Rain falls straight on to the equipment boxes of a field robot, and this part closes one of the two openings in each box's top. The opening lies between two 5 mm thick plates 385 mm apart, on two 30 × 30 × 2 mm tubes whose outer faces are 245.5 mm apart; the box's 1.5 mm wall skin lies against the outside of one tube, and on the other side a 2 mm door on a foam gasket stands 1 mm off the tube, with its upper edge 0.5 mm below the tubes' top. Two cables rise through the middle in a split grommet for a 35 mm hole, nobody stands on the box, and 40 are needed a year.

It has to shed water and carries no load, so it is a flat sheet of 1.5 mm 5052, laser-cut. It weighs under 0.4 kg and does not rust at its cut edges.

- **Length:** 383 mm, which leaves a 1 mm seam to each plate for sealant.
- **Width:** 249.5 mm, 2 mm past each tube. On one side that covers the wall skin's upper edge. On the other it reaches 1 mm over the door's edge, which covers the gap behind the door. It stops 1 mm short of the door's face, though, and water bridges the 0.5 mm between lid and door: some will creep into that gap, where the door's gasket stops it.
- **Fixing:** four 4.5 mm holes over the tubes' centrelines, 25 mm from the ends, for tapping screws into the 2 mm walls.
- **Cable hole:** 35 mm, in the centre. The lid is then symmetrical and fits either way round.

CAD program (FreeCAD, mm):

```python
"""Box lid."""

import FreeCAD as App
import Part
from FreeCAD import Vector

BOX_IN = 580
BOX_OUT = 830
PANEL_T = 2
SKIN_T = 1.5
RAIL = 30
NUT_HEAD = 1
SLIDE_Y = 455
BRIDGE_W = 80
GROMMET_HOLE = 35
FRAME_IN = BOX_IN + SKIN_T
FRAME_OUT = BOX_OUT - PANEL_T - NUT_HEAD
FRAME_X = (FRAME_IN + FRAME_OUT) / 2
FRAME_W = FRAME_OUT - FRAME_IN
RAIL_XS = (FRAME_IN + RAIL / 2, FRAME_OUT - RAIL / 2)
PLATE_BACK = SLIDE_Y - 30  # the edge of the plate at the lid's outer end, from the middle of the box's length
CLEAR = {3: 3.4, 4: 4.5, 5: 5.5, 6: 6.6, 8: 9, 12: 13.5}
BOTH = (-1, 1)


def bore(x, y, d):
    """A plain hole through the lid."""
    return Part.makeCylinder(d / 2, SKIN_T + 2, Vector(x, y, -SKIN_T / 2 - 1))


def rounded(w, h, r, t):
    plate = Part.makeBox(w, h, t, Vector(-w / 2, -h / 2, -t / 2))
    corners = [e for e in plate.Edges if e.BoundBox.ZLength > t / 2]
    return plate.makeFillet(r, corners)


LID_L = PLATE_BACK - BRIDGE_W / 2 - 2
LID_SCREWS = [(x - FRAME_X, j * (LID_L / 2 - 25)) for x in RAIL_XS for j in BOTH]

part = rounded(FRAME_W + 2 * PANEL_T, LID_L, 3, SKIN_T)
holes = [bore(0, 0, GROMMET_HOLE)]
holes += [bore(x, y, CLEAR[4]) for x, y in LID_SCREWS]

result = part.cut(holes)
Part.show(result)
```
